The upper housing half of a bench balance keeps spills off the weighing cell and stops the pan when a hand leans on it with 200 N; 4,000 a year are needed. In mm from the bench under the pan's middle (x right, y rearward, z up), it joins the lower half at z 42 on a 229 x 277 outline, where M4 screws from below reach z 50 at (±74,±60) and a 2 mm high lip stands 2 mm inside the edge. The pan support's 17 mm neck passes through at (0,0), in a skirt of 31 mm bore from z 83 down to 78, and its overload screws land at z 78 at (±72.3,-81.2) and (±67.2,81.2); a shield plate and a surround lie on the deck at z 73.5, the cell reaches z 68.3, and a leaf spring at (0,32), z 65.4, may rise 1 mm.

No screw hole may face the spills, so the four screws enter bosses from below, with 8 mm of thread engaged. The one opening in the deck is for the support's neck. A collar round it rises 7 mm and overlaps the skirt by 80.5 - 78 = 2.5 mm, with 2 mm of air between them, so liquid stays out and nothing rubs on the weighing parts.

The deck's underside passes only 69.5 - 68.3 = 1.2 mm above the cell and must not sag under a lean. I therefore chose aluminium A380, 4 mm thick, which is some thirty times stiffer than ABS; die casting suits 4,000 a year. Four bosses, 4.5 mm high, meet the overload screws above the shield plate. Under the deck a short rib ends at z 66.4, 1 mm over the leaf spring. The rim is recessed to take the lower half's lip with 0.5 mm of play. The walls have 3.5 degrees of draft.

The part in CadQuery (millimetres):

```python
"""Top housing."""

from math import atan2, cos, radians, sin, sqrt, tan
import cadquery as cq

WALL, DRAFT = 4, 3.5
SEAM = 42
DECK = 73.5
FRONT, REAR = -139, 138
FRONT_HALF, REAR_HALF = 100.5, 90
CORNER, WAIST, HIP, HIP_ROUND = (114.7, -116), (107.5, -3), (113, 104), (106, 126)
FALL_FROM, FALL = 112, 5
LIP, LIP_H, LIP_PLAY = 2, 2, 0.5  # register between the castings
TOWERS = [(x, y) for y in (-60, 60) for x in (-74, 74)]  # housing screws, from below so that the deck is closed
COLLAR_BORE, COLLAR_TOP = 22, 80.5  # labyrinth
STOP_D, STOP_TOP = 9, 78  # overload stops
PADS = [(s * x, y) for x, y in ((80.3, -90.2), (74.7, 90.2)) for s in (-1, 1)]
STOPS = [(0.9 * x, 0.9 * y) for x, y in PADS]
CELL_SEAT = 17
WEIGHT_Y = 32
WEIGHT_Z = 52.5
WEIGHT_D = 25
BRACKET_T = 2
POST_H = 40
LEAF_W = 24
LEAF_T = 0.4
LEAF_Z = CELL_SEAT + BRACKET_T + POST_H
LEAF_RISE = WEIGHT_Z + WEIGHT_D / 2 - LEAF_Z
LEAF_STOP = LEAF_Z + LEAF_RISE + LEAF_T + 1  # a rib under the deck lets the leaf spring rise no more than 1 mm


def lean(height, angle=DRAFT):
    return height * tan(radians(angle))


def turned(*points):
    """A solid of revolution about z, from (radius, z) points."""
    return cq.Workplane("XZ").polyline(points).close().revolve(360, (0, 0, 0), (0, 1, 0))


def placed(places, shape):
    """A copy of the shape at each (x, y)."""
    return cq.Workplane("XY").pushPoints(places).eachpoint(lambda at: shape.val().moved(at))


def bosses(places, d, tip, root, draft=2):
    """Drafted round bosses or cores, d across at z = tip and widening toward z = root."""
    cone = turned((0, tip), (d / 2, tip), (d / 2 + lean(abs(root - tip), draft), root), (0, root))
    return placed(places, cone)


def roots(part, z):
    """The edges where ribs and bosses stand on the largest level face at z."""
    level = [f for f in part.faces().vals() if abs(f.Center().z - z) < 0.01]
    floor = max(level, key=lambda f: f.Area())
    return [edge for wire in floor.innerWires() for edge in wire.Edges()]


def drilled(places, d, depth):
    """Blind holes up from the seam, with the drill's point."""
    end = SEAM + depth
    return placed(places, turned((0, SEAM), (d / 2, SEAM), (d / 2, end), (0, end + 0.3 * d)))


def arc_middle(center, start, end):
    """The point halfway along the shorter arc from start to end."""
    return center + ((start + end) * 0.5 - center).normalized() * (start - center).Length


def housing_plan(inset):
    """The outline at the seam, as a face, with its corners rounded."""
    waist = cq.Edge.makeThreePointArc(cq.Vector(*CORNER), cq.Vector(*WAIST), cq.Vector(*HIP))
    hip = cq.Edge.makeThreePointArc(cq.Vector(*HIP), cq.Vector(*HIP_ROUND), cq.Vector(REAR_HALF, REAR))
    waist_center, waist_r = waist.arcCenter(), waist.radius()
    hip_center, hip_r = hip.arcCenter(), hip.radius()

    # centres of the front roundings, on the straight flank
    front_r = 3
    depth = inset + front_r
    flank = (cq.Vector(*CORNER) - cq.Vector(FRONT_HALF, FRONT)).normalized()
    inward = cq.Vector(-flank.y, flank.x)
    start = cq.Vector(FRONT_HALF, FRONT) + inward * depth
    c1 = start + flank * ((FRONT + depth - start.y) / flank.y)
    away = start - waist_center
    along = away.dot(flank)
    c2 = start + flank * (-along - sqrt(along**2 - away.dot(away) + (waist_r + depth) ** 2))

    # centres of the rear roundings, on the hip
    rear_r = 20 - inset
    depth = inset + rear_r
    span = waist_center - hip_center
    across = span.normalized()
    reach = hip_r - depth
    along = (span.Length**2 + reach**2 - (waist_r + depth) ** 2) / (2 * span.Length)
    c3 = hip_center + across * along + cq.Vector(-across.y, across.x) * sqrt(reach**2 - along**2)
    rise = REAR - depth - hip_center.y
    c4 = hip_center + cq.Vector(sqrt(reach**2 - rise**2), rise)

    # where each rounding starts and ends
    s1, e1 = c1 - cq.Vector(0, front_r), c1 - inward * front_r
    s2, e2 = c2 - inward * front_r, c2 + (waist_center - c2).normalized() * front_r
    s3, e3 = c3 + (waist_center - c3).normalized() * rear_r, c3 + (c3 - hip_center).normalized() * rear_r
    s4, e4 = c4 + (c4 - hip_center).normalized() * rear_r, c4 + cq.Vector(0, rear_r)

    # ends and arc middles by turns, None for a straight side
    right = [
        s1, arc_middle(c1, s1, e1), e1, None,
        s2, arc_middle(c2, s2, e2), e2, arc_middle(waist_center, e2, s3),
        s3, arc_middle(c3, s3, e3), e3, arc_middle(hip_center, e3, s4),
        s4, arc_middle(c4, s4, e4), e4,
    ]
    left = [None if p is None else cq.Vector(-p.x, p.y) for p in reversed(right)]
    points = right + [None] + left

    outline = cq.Workplane("XY", origin=(0, 0, SEAM)).moveTo(s1.x, s1.y)
    for middle, end in zip(points[1::2], points[2::2]):
        if middle is None:
            outline = outline.lineTo(end.x, end.y)
        else:
            outline = outline.threePointArc((middle.x, middle.y), (end.x, end.y))
    return cq.Face.makeFromWires(outline.close().val())


def from_seam(inset, height):
    """The plan drawn up from the seam, with the housing's draft."""
    return cq.Workplane(obj=cq.Solid.extrudeLinear(housing_plan(inset), cq.Vector(0, 0, height), DRAFT))


def housing_body(end, inset=0):
    """The solid form of the housing from the seam to z = end; with an inset, the room inside it."""
    z = end - inset
    run = REAR - FALL_FROM
    radius = (run**2 + FALL**2) / (2 * FALL)
    half = atan2(FALL, run)
    fall = (  # the deck falls toward the rear
        cq.Workplane("YZ")
        .moveTo(FALL_FROM, z)
        .threePointArc(
            (FALL_FROM + radius * sin(half), z - radius * (1 - cos(half))),
            (REAR, z - FALL),
        )
        .lineTo(REAR, z + 1)
        .lineTo(FALL_FROM, z + 1)
        .close()
        .extrude(REAR, both=True)
    )
    return (
        from_seam(inset, z - SEAM)
        .cut(fall)
        .edges()
        .filter(
            lambda e: all(abs(v.Z - SEAM) > 1 for v in e.Vertices())
            and abs(e.Center().y - FALL_FROM) > 0.01
        )
        .fillet(1.2)
    )


rib = (
    cq.Workplane(cq.Plane((0, WEIGHT_Y, DECK - 1), (1, 0, 0), (0, 0, -1)))
    .slot2D(LEAF_W + 4, 4.5)
    .extrude(DECK - 1 - LEAF_STOP, taper=5)
)
room = housing_body(DECK, WALL).cut(rib).cut(bosses(TOWERS, 8, SEAM, DECK, 1.5))

top = (
    housing_body(DECK)
    .union(bosses([(0, 0)], COLLAR_BORE + 5, COLLAR_TOP, DECK - 1, 3))
    .union(bosses(STOPS, STOP_D, STOP_TOP, DECK - 1, 3))
    .cut(room)
)
top = top.newObject(roots(top, DECK)).fillet(0.5)
top = top.newObject(roots(top, DECK - WALL)).fillet(1.5)

register = from_seam(WALL - LIP - LIP_PLAY, LIP_H + 0.5).cut(bosses(TOWERS, 20, SEAM, DECK))
top = (
    top.cut(register)
    .cut(bosses([(0, 0)], COLLAR_BORE, DECK - WALL, COLLAR_TOP, 3))
    .cut(bosses(STOPS, 3.5, STOP_TOP - WALL, DECK - WALL, 5))
    .cut(bosses(TOWERS, 2.5, SEAM + 7, SEAM, 3))
    .cut(drilled(TOWERS, 4, 12))
)

result = top
```
